The telescopic arm of a robot ends in a square steel tube, 20 mm outside and 16 inside with 1 mm radii in the bore's corners, whose last 22 mm sit in the wrist's socket with 0.2 mm of play, and this piece inside the tube must let three M4 screws draw the joint tight. From the tube's end, one screw comes in from the near side at 10.5 mm and two from below at 5 and 16 mm, all on the tube's centre planes. The joint carries about 10 N·m of bending from a 5 kg load, the bore varies a little from tube to tube, a drive screw comes to 80 mm from the tube's end, and 40 are made a year.

The tube's 2 mm wall is too thin to hold M4 threads against 10 N·m, so the threads go into a solid block that clamps the wall from inside. The screws pull it down and to the near side. It presses the tube into one corner of the socket, and the play vanishes.

For that the plug has to touch just two walls. It is 15.7 mm square in a 16 mm bore, and the 0.3 mm left over also absorbs the tubes' scatter. The edges are rounded to 2 mm to clear the bore's corners. It is 22 mm long, as deep as the socket, so the whole overlap is clamped.

The side thread passes midway between the two lower ones, with 1.5 mm of metal to each. 6061 is milled quickly, and the threads run right through for full grip.

The model, in build123d:

```python
"""Tube plug. The tube's end is at x = -400 and the tube runs toward +x; its axis, which is also the boom's, is at y = 0, z = 35. The near side is toward -y, and z points up."""

from build123d import *

X, Y, Z = Vector(1, 0, 0), Vector(0, 1, 0), Vector(0, 0, 1)
FOOT = (Align.CENTER, Align.CENTER, Align.MIN)
BOOM_Z = 35
BOOM_WALL = 2
TUBE_W = 20
TUBE_TIP = -400
STOCK_PLAY = 0.3
WRIST_FROM = -378
WRIST_SCREW_X = -389.5
WRIST_SCREW_SPAN = 11


def frame(origin, z=Z, x=None):
    return Plane(origin=origin, z_dir=z, x_dir=x).location


def hole(d, depth, points, way=-Z):
    """Plain holes from the points along way."""
    with Locations(*[frame(p, way) for p in points]):
        Cylinder(d / 2, depth, align=FOOT, mode=Mode.SUBTRACT)


def outline(points, plane=Plane.XY):
    """A sketch through (x, y) or (x, y, corner radius)."""
    with BuildSketch(mode=Mode.PRIVATE) as sketch:
        flat = [p[:2] for p in points]
        area = sum(a[0] * b[1] - b[0] * a[1] for a, b in zip(flat, flat[1:] + flat[:1]))
        Polygon(*(flat if area > 0 else flat[::-1]), align=None)
        for x, y, radius in (p for p in points if len(p) > 2 and p[2]):
            fillet(sketch.vertices().sort_by_distance((x, y, 0))[0], radius)
    return plane * sketch.sketch


def oblong(x0, y0, x1, y1, radius=0, plane=Plane.XY):
    return outline([(x0, y0, radius), (x1, y0, radius), (x1, y1, radius), (x0, y1, radius)], plane)


def along_boom(x):
    return Plane((x, 0, BOOM_Z), x_dir=Y, z_dir=X)


def box_section(width, radius, x, shift=0):
    """shift: off the boom's axis, up and away from the near side."""
    return oblong(shift - width / 2, shift - width / 2, shift + width / 2, shift + width / 2, radius, along_boom(x))


TUBE_BORE = TUBE_W - 2 * BOOM_WALL
WRIST_SCREW_XS = [WRIST_SCREW_X + s / 2 for s in (-WRIST_SCREW_SPAN, WRIST_SCREW_SPAN)]

with BuildPart() as part:  # it lies on the tube's lower and near walls, and clamps them to the socket's
    extrude(box_section(TUBE_BORE - STOCK_PLAY, 2, TUBE_TIP, -STOCK_PLAY / 2), WRIST_FROM - TUBE_TIP)
    hole(4, TUBE_W, [(WRIST_SCREW_X, -TUBE_W / 2, BOOM_Z)], Y)
    hole(4, TUBE_W, [(x, 0, BOOM_Z - TUBE_W / 2) for x in WRIST_SCREW_XS], Z)

result = part.part
```
